This is the upper jaw and one handle of adjustable pliers, made 200,000 a year; the other half resets by hand to seven equally spaced settings, 8.9 to 49.7 mm between parallel tooth rows, after swinging 83° open. From this part's outer face (z = 0), the other half's lap passes at z = 7.15 mm and the jaws end at 11.2 mm; its 7.8 mm pivot pin has a 15 mm head at z = 0, its teeth lie 17.7 mm from the pin toward this jaw, and its lap carries a rib 2 mm high and 4.1 mm wide, centred on the pin and reaching 35° either side of the line to this jaw, with a concave flank of 15.3 mm radius undercut by 8°. A plastic grip, 1.5 mm thick on the flat faces, is moulded over this handle, starting 36 mm along it from the middle pin position. A 400 N squeeze at the handle end puts 2 kN on the teeth, 37 mm from the pin, in damp and grit.

The seven openings put the pin positions 6.8 mm apart, 40.8 mm in all. With the 7.8 mm pin that needs 48.6 mm, so the slot is 8 × 49 mm.

Each position gets the same curved channel, matching the rib's 15.3 mm radius and 8° undercut, so the load hooks the halves together. The channels are 2.9 mm deep at the middle of the loaded wall; the rib enters 1.85 mm. The shank is 7 mm thick, which leaves 0.15 mm of play above it and 4.1 mm of steel below the channels there. Along the throat it drops to a 4.3 mm flange, over which the rib slides when swung open.

The teeth stand 47 mm from the middle pin position: 17.7 mm plus the middle opening of 29.3 mm. Their 0.3 mm lands keep 2 kN on one crest to about 600 MPa.

C45 steel is drop forged with the slot pierced, then milled, broached and hardened to 50 HRC. Dies pay at this volume.

The part in FreeCAD (millimetres):

```python
"""Channel half."""

import FreeCAD as App
import Part
from FreeCAD import Vector
from math import cos, radians, sin, tan

THICK = 11.2  # jaws and joint
SHANK_T, END_PLAY = 7, 0.15  # the channel half's share of the joint, and its play under the rivet's head
HANDLE_TOP, END_TOP, END_LOW = 9.5, 8, 0.5  # a handle thins toward its end
CHANNEL_COLLAR = 36
RAMP_FROM, RAMP_TO, BLEND_R = 5, 13, 6  # a handle thickens on a ramp, the channel half's just inside its collar
FAR = 200  # beyond either end of a half
PARTING, DRAFT, EDGE_R, STEP_R = 2.5, 5, 1.5, 3
STOCK, WALL_STOCK = 1.1, 1.5  # on the faces of the head, and on the teeth and the slot
SUNK, PAD_RAMP = 0.2, 4  # a handle lies below the machined outer face and ramps up to it
LOW_NECK, NECK_RAMP = 5, 12  # so that the other half's lap passes over this handle's grip at the widest setting
TOOTH_GAPS, TOOTH_PITCH, TOOTH_LAND, TOOTH_ROOT_R = 11, 2.2, 0.3, 0.3
FIRST_GAP = -22.5
UPPER_TEETH = 47
MOUTH = 20  # free room before the teeth
FLANK = 30  # steps, unloaded flanks and the slot's bevel, from upright
LEAN = tan(radians(FLANK))
UPPER_STEP, FACET_W, FACET = -42.5, 3, 30  # a steep facet behind the upper jaw, then a gentle one, from level
KNEE_Z = SHANK_T + FACET_W * tan(radians(FACET))
KNEE_X = UPPER_STEP + (THICK - KNEE_Z) * LEAN
FACET_FOOT = KNEE_X + FACET_W
LAP_ROOT_R = 1
UNDERCUT = 8  # the loaded flanks draw the halves together
FLANK_R, FLANK_PLAY = 15.3, 0.1  # tongue and ridge share one radius, so that they bear all along
SETTINGS, PITCH = 7, 6.8  # at the middle setting, four channels lie under the other half's lap
TRAVEL = (SETTINGS - 1) * PITCH
PIVOTS = [TRAVEL / 2 - i * PITCH for i in range(SETTINGS)]
SHANK_HALF, THROAT_X = 10.5, -13
FLANGE_T, FLANGE_END, FLANGE_R = 4.3, 41, 3  # the flange is level with the channels' floors and takes the pull off their roots
SLOT_W, SLOT_L, SLOT_R = 8, 49, 3  # its ends just clear the rivet while the tongue bears, and line the tongue up with the end channels
CHANNEL_W, CHANNEL_ARC = 2.9, 120  # a channel's floor, outward from its loaded wall
CHANNEL_DEPTH, ROOT_R = 2.9, 0.5  # at the middle of the loaded wall
WALL_Y = FLANK_R - FLANK_PLAY - (CHANNEL_DEPTH + END_PLAY) * tan(radians(UNDERCUT))  # from a pivot to the foot of its loaded wall
HOOK = [
    (SHANK_HALF, -25, 52), (SHANK_HALF, 43.5, 32), (-10.5, 62.5, 30), (-32.5, 62, 33), (-46.5, 53.5, 16),
    (-50.5, UPPER_TEETH - WALL_STOCK, 2.5), (-21, UPPER_TEETH - WALL_STOCK, 2.5), (-18.5, 48.5, 2.5), (THROAT_X, 48.5, 3.5)]
HANDLE = [(-48, 0, 120), (-19.5, 6, 55), (-0.5, 3.5, 2.7), (0.5, 9.2, 2.7), (-18, 12.8, 60), (-46.5, 7, 75)]
UPPER_ANGLE, CHANNEL_BACK, CHANNEL_END = 45, -24.6, 182
CHANNEL_HEEL = THROAT_X / cos(radians(UPPER_ANGLE)) - CHANNEL_BACK * tan(radians(UPPER_ANGLE))
HEEL_R = 6
X_AXIS, Z_AXIS = Vector(1, 0, 0), Vector(0, 0, 1)


def turned(corners, angle):
    c, s = cos(radians(angle)), sin(radians(angle))
    return tuple((x * c - y * s, x * s + y * c, r) for x, y, r in corners)


def handle(heel, back, end):
    return ((heel, back, HEEL_R), *((end + x, back + y, r) for x, y, r in HANDLE))


CHANNEL_NECK = (
    (CHANNEL_COLLAR + RAMP_TO, HANDLE_TOP, BLEND_R), (CHANNEL_COLLAR + RAMP_FROM, LOW_NECK, BLEND_R),
    (CHANNEL_COLLAR, LOW_NECK, BLEND_R), (CHANNEL_COLLAR - NECK_RAMP, SHANK_T + STOCK, BLEND_R))
OUTLINE = turned(HOOK, UPPER_ANGLE) + handle(CHANNEL_HEEL, CHANNEL_BACK, CHANNEL_END)


def rounded(corners, inset=0, z=0):
    """The closed wire along counterclockwise corners (x, y, radius); an inset moves its rounded corners inward."""
    path = []
    for i, (x, y, r) in enumerate(corners):
        corner = Vector(x, y, 0)
        a = (corner - Vector(*corners[i - 1][:2], 0)).normalize()
        b = (Vector(*corners[(i + 1) % len(corners)][:2], 0) - corner).normalize()
        points = [(corner, a)]
        if r:
            half_turn = a.getAngle(b) / 2
            reach = r * tan(half_turn)
            middle = corner + (b - a).normalize() * (r / cos(half_turn) - r)
            points = [(corner - a * reach, a), (middle, (a + b).normalize()), (corner + b * reach, b)]
        path.append([Vector(p.x - d.y * inset, p.y + d.x * inset, z) for p, d in points])
    edges = []
    last = path[-1][-1]
    for points in path:
        edges.append(Part.LineSegment(last, points[0]).toShape())
        if len(points) == 3:
            edges.append(Part.Arc(*points).toShape())
        last = points[-1]
    return Part.Wire(edges)


def prism(corners):
    """An upright body that reaches far up and down."""
    return Part.Face(rounded(corners, z=-FAR)).extrude(Vector(0, 0, 2 * FAR))


def rectangle(left, right, half_length, r):
    """The corners of a rounded rectangle along the shank."""
    return turned(
        [(left, -half_length, r), (right, -half_length, r), (right, half_length, r), (left, half_length, r)], UPPER_ANGLE)


def tapered(corners, height, angle):
    """A body drafted up and down from its plan on the parting plane."""
    inset = height * tan(radians(angle))
    sections = [(PARTING - height, inset), (PARTING, 0), (PARTING + height, inset)]
    return Part.makeLoft([rounded(corners, d, z) for z, d in sections], True, True)


def slope(face):
    """The upright share of a face's normal at its middle."""
    u0, u1, v0, v1 = face.ParameterRange
    return abs(face.normalAt((u0 + u1) / 2, (v0 + v1) / 2).z)


def drafted(corners, side, radius):
    """A body drafted both ways from its plan, cut to its side view and rounded along its walls."""
    body = tapered(corners, THICK, DRAFT).common(prism(side).rotated(Vector(), X_AXIS, 90))
    walls = [e for f in body.Faces if 0.01 < slope(f) < 0.2 for e in f.Edges]
    flats = [e for f in body.Faces if slope(f) > 0.2 for e in f.Edges]
    return body.makeFillet(radius, [e for e in walls if any(e.isSame(other) for other in flats)])


def forging():
    """The half as it leaves the dies, with stock on both faces of its head."""
    top, pad, run_out = THICK + STOCK, SHANK_T + STOCK, CHANNEL_COLLAR + 1
    brow = UPPER_STEP + STOCK
    side = [
        (-FAR, -STOCK, 0), (run_out - PAD_RAMP, -STOCK, BLEND_R), (run_out, SUNK, BLEND_R), (FAR, END_LOW, 0), (FAR, END_TOP, 0),
        *CHANNEL_NECK, (brow + (top - pad) * LEAN, pad, STEP_R), (brow, top, STEP_R), (-FAR, top, 0)]
    return drafted(OUTLINE, side, EDGE_R)


def window():
    """The slot as forged: sunk from both sides, which bevels its rim, and pierced."""
    x, y, r = SLOT_W / 2 - WALL_STOCK, SLOT_L / 2 - WALL_STOCK, SLOT_R - WALL_STOCK
    return tapered(rectangle(-x, x, y, r), SHANK_T, -FLANK)


def mouth():
    """The room before the jaw: a row of 90 degree gaps between two lands."""
    y, flank = UPPER_TEETH, (TOOTH_PITCH - TOOTH_LAND) / 2
    gaps = [FIRST_GAP - i * TOOTH_PITCH for i in range(TOOTH_GAPS)]
    rear, front = gaps[0] + 2 * TOOTH_PITCH, gaps[-1] - 4 * TOOTH_PITCH
    corners = [(front, y - MOUTH, 0), (rear, y - MOUTH, 0), (rear, y, 0)]
    for x in gaps:
        corners += [(x + flank, y, 0), (x, y + flank, TOOTH_ROOT_R), (x - flank, y, 0)]
    corners += [(front, y, 0)]
    return prism(turned(corners, UPPER_ANGLE))


def machined():
    """The forging with its faces and its teeth cut."""
    slab = Part.makeBox(2 * FAR, 2 * FAR, THICK, Vector(-FAR, -FAR, 0))
    return forging().common(slab).cut(mouth())


def channel():
    """The channel of the middle setting. Its axis leans toward the jaw, which undercuts the loaded wall."""
    high, outer = 2 * CHANNEL_DEPTH, FLANK_R + CHANNEL_W
    corners = [(FLANK_R, 0, ROOT_R), (outer, 0, ROOT_R), (outer + high * LEAN, high, 0), (FLANK_R, high, 0)]
    profile = Part.Face(rounded(corners)).rotated(Vector(), X_AXIS, 90)
    return (
        profile.revolve(Vector(), Z_AXIS, CHANNEL_ARC)
        .rotated(Vector(), Z_AXIS, 90 - CHANNEL_ARC / 2)
        .translated(Vector(0, -FLANK_R, 0))
        .rotated(Vector(), X_AXIS, -UNDERCUT)
        .translated(Vector(0, WALL_Y, SHANK_T - CHANNEL_DEPTH))
    )


# leaves the low flange along the throat, over which the tongue slides
rebate_plan = rectangle(-SHANK_HALF - 3 * FLANGE_R, -SHANK_HALF, FLANGE_END, FLANGE_R)
rebate = Part.Face(rounded(rebate_plan, z=FLANGE_T)).extrude(Vector(0, 0, THICK))
rebate = rebate.makeFillet(LAP_ROOT_R, [e for e in rebate.Edges if e.CenterOfMass.z < FLANGE_T + 0.01])
# the two facets and the lap
lap = prism([
    (UPPER_STEP, THICK, 0), (KNEE_X, KNEE_Z, 0), (FACET_FOOT, SHANK_T, 0), (CHANNEL_COLLAR, SHANK_T, 0), (CHANNEL_COLLAR, THICK, 0),
]).rotated(Vector(), X_AXIS, 90)
slot = prism(rectangle(-SLOT_W / 2, SLOT_W / 2, SLOT_L / 2, SLOT_R))

part = machined().cut(lap).cut(rebate).cut(window()).cut(slot)
for y in PIVOTS:
    part = part.cut(channel().translated(Vector(0, y, 0)).rotated(Vector(), Z_AXIS, UPPER_ANGLE))

result = part
Part.show(result)
```
